Behind a small water-jet impeller the flow still swirls and is too slow. This piece straightens it and speeds it up into the jet. The pump calculation asks for at least 2,600 mm² of open outlet.

Distances run aft along the pump's axis. The pump's duct has an 80 mm bore and ends at 150 mm, with a recess 84 mm across and 2.2 mm deep in its end face. It offers four holes for 2.9 mm tapping screws at 47.5 mm radius, at 45 degrees. The impeller's hub, 30 mm across, ends at 145; its nut and shaft end reach 156, within 6 mm of the axis. A soft sponge baffle surrounds this piece from 183.5 aft and must be held against suction from ahead. A guard stands at 206, and the bay's walls are 47 mm from the axis.

Swirl torque peaks at 2.3 N m. Sea water. 2,000 a year.

An outlet of 68 mm round a 30 mm hub has 2,925 mm². The vanes take 5 x 19 x 2.6 = 247 mm² of it, which leaves 2,678 mm². Keeping the hub means that the flow behind the impeller meets no sudden step. The hub is hollow, so it clears nut and shaft end, and closes in a 9 mm cone.

Five straight vanes join hub and shell and take out the swirl. Five against three impeller blades means that the blades never pass all vanes at once. As the vanes run along the axis, the mould's core draws straight out between them. Their roots have R1.3.

It is moulded in glass-filled nylon, filled from the tip of the cone so that the melt spreads evenly to all vanes. The shell is 2.4 mm thick at the outlet.

A short spigot centres it in the duct's recess, and four lugs take the screws. Outside, eight ribs end at 183.5 mm, where the baffle rests on them.

The model, in build123d:

```python
"""Nozzle. Straightens the swirl with its vanes and narrows the flow to the jet."""

import math
from build123d import *

HUB_D = 30
BORE_D = 80
DUCT_TO = 150
LUG_R = 47.5
EXIT_Z, EXIT_D, VANES, CONE_L = 195, 68, 5, 9
BAFFLE_Z = 183.5
BAFFLE_STOPS = 8
DRAFT = 1
CORNER_R = 1.3


def outline(corners, grow=0.0):
    """A face through corners (x, y, radius), grown all round."""
    with BuildSketch() as shape:
        with BuildLine():
            Polyline(*(c[:2] for c in corners), close=True)
        make_face()
        for x, y, radius in corners:
            if radius:
                fillet(shape.vertices().sort_by_distance((x, y, 0))[0], radius)
        if grow:
            offset(amount=grow)
    face = shape.face()
    return face if face.normal_at().Z > 0 else -face


def profile(*points):
    """The half section (r, z) of a round piece; a third number rounds that corner."""
    return Plane.XZ * outline([(*corner, 0)[:3] for corner in points])


def around(radius, count, start=0):
    return [(radius * math.cos(a), radius * math.sin(a)) for a in (math.radians(start + 360 * k / count) for k in range(count))]


bore, hub, mouth = BORE_D / 2, HUB_D / 2, EXIT_D / 2
with BuildPart() as vanes:
    with BuildSketch(Plane.XY.offset(EXIT_Z)):
        with PolarLocations((hub + bore) / 2, VANES):
            Rectangle(bore - hub + 2.5, 2.6)
    extrude(amount=DUCT_TO + 2 - EXIT_Z, taper=0.6)
    revolve(profile((0, DUCT_TO), (bore + 1, DUCT_TO), (mouth + 1, EXIT_Z), (0, EXIT_Z)), Axis.Z, mode=Mode.INTERSECT)
with BuildPart() as stops:  # they hold the baffle against the pump's suction
    with BuildSketch(Plane.XY.offset(DUCT_TO)):
        with PolarLocations(bore, BAFFLE_STOPS, 180 / BAFFLE_STOPS):
            Rectangle(12, 2.2)
    extrude(amount=BAFFLE_Z - DUCT_TO, taper=0.6)
    revolve(profile((0, DUCT_TO), (bore + 2, DUCT_TO), (mouth + 1.2, EXIT_Z), (0, EXIT_Z)), Axis.Z, mode=Mode.SUBTRACT)
with BuildPart() as nozzle:
    revolve(profile((bore + 0.25, DUCT_TO - 2), (bore + 1.3, DUCT_TO - 2), (bore + 1.6, DUCT_TO - 1.6), (bore + 1.6, DUCT_TO), (bore + 3.7, DUCT_TO), (bore + 3.2, DUCT_TO + 3), (mouth + 2.4, EXIT_Z), (mouth, EXIT_Z), (bore + 0.1, DUCT_TO + 1)), Axis.Z)
    revolve(profile((hub - 2.6, DUCT_TO - 2), (hub - 0.5, DUCT_TO - 2), (hub, EXIT_Z), (3, EXIT_Z + CONE_L), (0, EXIT_Z + CONE_L), (0, EXIT_Z + CONE_L - 2.5), (2, EXIT_Z + CONE_L - 2.5), (hub - 3.1, EXIT_Z - 1, CORNER_R)), Axis.Z)
    add(vanes.part)
    fillet(nozzle.edges(Select.NEW).sort_by(SortBy.LENGTH)[-4 * VANES:], CORNER_R)
    add(stops.part)
    with BuildSketch(Plane.XY.offset(DUCT_TO)):
        with PolarLocations(LUG_R - 1, 4, 45):
            RectangleRounded(9, 7.5, 2.5)
    extrude(amount=2.8, taper=DRAFT)
    with Locations(*((x, y, DUCT_TO) for x, y in around(LUG_R, 4, 45))):
        Cylinder(1.6, 8, mode=Mode.SUBTRACT)

result = nozzle.part
```
